The case's handle is a flat spring with a soft grip on it; this note covers the grip. Lifting bows the spring, and both ends slide 10 mm inward. On release they must slip home.

Datum: the handle's middle, on the case wall; x along the handle, z off the wall.
- Spring: 145 x 13 x 0.3 mm, underside at z = 7.3, with 3 mm holes at x = ±46 and slots 2.4 mm wide from x = ±58.5 to ±71.
- End housings: mouths at x = ±54.5, about 18 mm wide inside, ceiling at z = 12.0 there and falling 12 degrees outward. The grip's ends must never show.
- Steel hooks, 1.5 mm thick, stand in the slots between x = ±57 and ±65, up to z = 9.3.
- Floor under the grip: z = 1.4, between rims 17.1 mm apart, as far as x = ±38. From there the housings' ramps rise under the grip, from z = 3 to z = 6.3 at the mouths.
- A silver strip, 10 mm wide and 1 mm thick, is moulded into the grip's back afterwards.

Four fingers lift with up to 100 N. 50,000 a year.

Fingers need something soft that bends with the spring, so the grip is TPE moulded over it. At 16.5 mm wide it covers each edge of the spring by 1.75 mm.

Underneath are four finger hollows at 17 mm pitch, with ridges between them that come down to z = 3.5 and clear the floor by 2.1 mm. Toward the ends the underside is flat at z = 6.5, which clears the tops of the ramps by 0.2 mm. The back is arched, 13.3 mm high in the middle and 11.3 mm at the mouths.

The grip is 132 mm long, so its ends lie 11.5 mm inside the housings and stay covered after sliding 10 mm. They slope 12 degrees like the ceiling and are slotted 2.8 mm wide to straddle the hooks. A 0.4 mm dish in each slope, where the housing bears on the lifted grip, helps it slip home.

In the mould, 14 pairs of 2 mm pins keep the thin spring flat. The holes they leave in the back are filled by the silver strip, which they peg. TPE through the spring's 3 mm holes keys the grip lengthwise.

CAD program (FreeCAD, mm):

```python
"""Grip. The first shot, moulded over the blade."""

import math

import FreeCAD as App
import Part
from FreeCAD import Vector

HANDLE_L = 170
MOUTH = 54.5
HOUSING_W, HOUSING_H, HOUSING_FALL, HOUSING_LEAN, HOUSING_R, HOUSING_WALL = 22, 13.5, 12, 3, 5, 1.5
GRIP_W, GRIP_Z, GRIP_TOP, GRIP_ARCH = 16.5, 6.5, 13.3, 2
GRIP_L = 132
GRIP_TIP = 8.9
GRIP_SLIT = 2.8
GRIP_PLAY = 0.3
DISH, DISH_R, DISH_AT = 0.4, 15, 8.5  # a hollow in each sloping end, so far from its tip
FINGER, RIDGE, HOLLOW, RIDGE_R = 17, 3, 1.6, 10
TRIM_W = 10
TRIM_T, PIN_D, PIN_GRID = 1, 2, (FINGER, 6, 7, 2)  # pins hold the blade from both sides in the mould
BLADE_W, BLADE_T, BLADE_Z = 13, 0.3, 7.3
BLADE_TIP = 1.5  # beyond each slot: short, so that the dipping tips don't wedge the lifted grip between the hooks' base plates and the housings' mouths
KEY_X, KEY_D = 46, 3  # the grip is keyed through the blade where this bends little
LUG_X = (57, 61)
GRIP_TRAVEL, SLOT_W = 10, 2.4  # each end of the blade slides in so far, which leaves over 25 under all four finger hollows
SLOT_X = (58.5, LUG_X[1] + GRIP_TRAVEL)
BLADE_L = 2 * (SLOT_X[1] + BLADE_TIP)
ARCH, GRIP_PARTING = MOUTH ** 2 / (2 * GRIP_ARCH), BLADE_Z + BLADE_T / 2
DRAFT = math.tan(math.radians(2))

ORIGIN, X, Y, Z = Vector(0, 0, 0), Vector(1, 0, 0), Vector(0, 1, 0), Vector(0, 0, 1)


def face(points):
    """Flat face with straight sides."""
    return Part.Face(Part.makePolygon(points + points[:1]))


def bar(side, start, length):
    """Bar along x, given by the (y, z) corners of one side and alike on the other."""
    right = [Vector(start, y, z) for y, z in side]
    left = [Vector(start, -y, z) for y, z in reversed(side)]
    return face(right + left).extrude(X * length)


def cross_cylinder(radius, width, x, z):
    """Cylinder that lies across the grip."""
    cylinder = Part.makeCylinder(radius, width, Vector(0, 0, -width / 2))
    cylinder.rotate(ORIGIN, X, 90)
    cylinder.translate(Vector(x, 0, z))
    return cylinder


def both_ends(shape):
    """The shape at one end and again, turned half round, at the other."""
    return Part.makeCompound([shape, shape.rotated(ORIGIN, Z, 180)])


def housing_body(inset):
    """The room that lies inset under the housing's outside, from the middle of the handle to its round end."""
    side, height = HOUSING_W / 2 - inset, 2 * HOUSING_H
    above_roof = Part.makeBox(
        2 * HANDLE_L, 2 * HOUSING_W, 4 * HOUSING_H, Vector(-HANDLE_L, -HOUSING_W, -inset)
    )
    above_roof.rotate(ORIGIN, Y, HOUSING_FALL)
    above_roof.translate(Vector(MOUTH, 0, HOUSING_H))
    top = side - height * math.tan(math.radians(HOUSING_LEAN))
    room = bar([(side, 0), (top, height)], 0, (HANDLE_L - HOUSING_W) / 2).cut(above_roof)
    roof_edges = [e for e in room.Edges if e.BoundBox.XLength > 1 and e.BoundBox.ZMin > 1]
    return room.makeFillet(HOUSING_R - inset, roof_edges)


def make_blade():
    """Flat spring inside the grip: it bows when the grip is lifted and pushes its ends home again."""
    blade = Part.makeBox(BLADE_L, BLADE_W, BLADE_T, Vector(-BLADE_L / 2, -BLADE_W / 2, BLADE_Z))
    for x in (-KEY_X, KEY_X):
        blade = blade.cut(Part.makeCylinder(KEY_D / 2, 3 * BLADE_T, Vector(x, 0, BLADE_Z - BLADE_T)))
    return blade


def over_grip(depth, width):
    """All that lies above the grip's arched back and sloping ends, from depth under them."""
    under = cross_cylinder(ARCH - depth, 2 * width, 0, GRIP_TOP - ARCH).cut(grip_tips(depth))
    return Part.makeBox(BLADE_L, width, 2 * GRIP_TOP, Vector(-BLADE_L / 2, -width / 2, 0)).cut(under)


def grip_tips(depth):
    """What is cut off to slope the grip's ends under the hoods. The slope is dished where the lip bears on the lifted grip, so that it slips home."""
    tip = Part.makeBox(2 * GRIP_W, 2 * GRIP_W, GRIP_TOP, Vector(-GRIP_W, -GRIP_W, 0))
    tip = tip.fuse(cross_cylinder(DISH_R, 2 * GRIP_W, -DISH_AT, DISH_R - DISH))
    tip.rotate(ORIGIN, Y, HOUSING_FALL)
    tip.translate(Vector(GRIP_L / 2, 0, GRIP_TIP - depth))
    return both_ends(tip)


def pins(z, length):
    """The mould's pins that bear on one face of the blade."""
    dx, dy, nx, ny = PIN_GRID
    height = abs(length)
    return Part.makeCompound([
        Part.makeCone(
            PIN_D / 2,
            PIN_D / 2 + height * DRAFT,
            height,
            Vector((i - (nx - 1) / 2) * dx, (j - (ny - 1) / 2) * dy, z),
            Vector(0, 0, length),
        )
        for i in range(nx)
        for j in range(ny)
    ])


def grip_block():
    """The grip's drafted block under its arched back, with rounded long edges."""
    def side(half):
        return [
            (half - (GRIP_PARTING - GRIP_Z) * DRAFT, GRIP_Z),
            (half, GRIP_PARTING),
            (half - GRIP_TOP * DRAFT, GRIP_PARTING + GRIP_TOP),
        ]

    back = cross_cylinder(ARCH, 2 * GRIP_W, 0, GRIP_TOP - ARCH)
    lengthwise = bar(side(GRIP_W / 2), -GRIP_L, 2 * GRIP_L)
    crosswise = bar(side(GRIP_L / 2), -GRIP_W, 2 * GRIP_W)
    crosswise.rotate(ORIGIN, Z, 90)
    block = lengthwise.common(crosswise).common(back)
    block = block.makeFillet(2.4, [e for e in block.Edges if e.CenterOfMass.z > GRIP_TOP - GRIP_ARCH])
    return block.makeFillet(
        0.7,
        [e for e in block.Edges if e.BoundBox.ZMax < GRIP_Z + 0.1 and e.BoundBox.XLength > GRIP_L / 2],
    )


def grip_body():
    """Grip and trim together, with four finger hollows underneath. The sloping ends straddle the hooks and never leave the hoods."""
    axis = GRIP_Z - RIDGE + RIDGE_R
    depths = [-0.3, HOLLOW + 0.4, HOLLOW, RIDGE, HOLLOW, RIDGE, HOLLOW, RIDGE, HOLLOW, HOLLOW + 0.4, -0.3]
    wave = [Vector((k - 5) * FINGER / 2, 0, GRIP_Z - depth) for k, depth in enumerate(depths)]
    spline = Part.BSplineCurve()
    spline.interpolate(wave)
    sides = Part.makePolygon([wave[-1], Vector(wave[-1].x, 0, axis), Vector(wave[0].x, 0, axis), wave[0]])
    ridges = (
        Part.Face(Part.Wire([spline.toShape()] + sides.Edges))
        .revolve(Vector(0, 0, axis), X, 360)
        .common(Part.makeBox(GRIP_L, 2 * HOUSING_W, GRIP_Z, Vector(-GRIP_L / 2, -HOUSING_W, 0)))
    )
    # the ends are rounded to slide in the hoods
    hoods = both_ends(
        Part.makeBox(
            GRIP_W, HOUSING_W, HOUSING_H, Vector(MOUTH + HOUSING_WALL, -HOUSING_W / 2, GRIP_PARTING)
        ).cut(housing_body(HOUSING_WALL + GRIP_PLAY))
    )
    slit_x = SLOT_X[0] + SLOT_W / 2
    low, high = GRIP_PARTING - GRIP_Z, GRIP_PARTING + GRIP_Z
    flare = GRIP_SLIT / 2 + GRIP_Z * DRAFT
    slit_side = [(flare, low), (GRIP_SLIT / 2, GRIP_PARTING), (flare, high)]
    slit_end = face(
        [Vector(slit_x, y, z) for y, z in [(0, low)] + slit_side + [(0, high)]]
    ).revolve(Vector(slit_x, 0, 0), Z, 180)
    slits = both_ends(bar(slit_side, slit_x, SLOT_X[1] - slit_x).fuse(slit_end))
    return grip_block().cut(grip_tips(0)).cut(hoods).cut(slits).fuse(ridges)


grip = grip_body()
for room in (make_blade(), over_grip(TRIM_T, TRIM_W), pins(BLADE_Z + BLADE_T, GRIP_Z), pins(BLADE_Z, -GRIP_Z)):
    grip = grip.cut(room)

result = grip
Part.show(result)
```
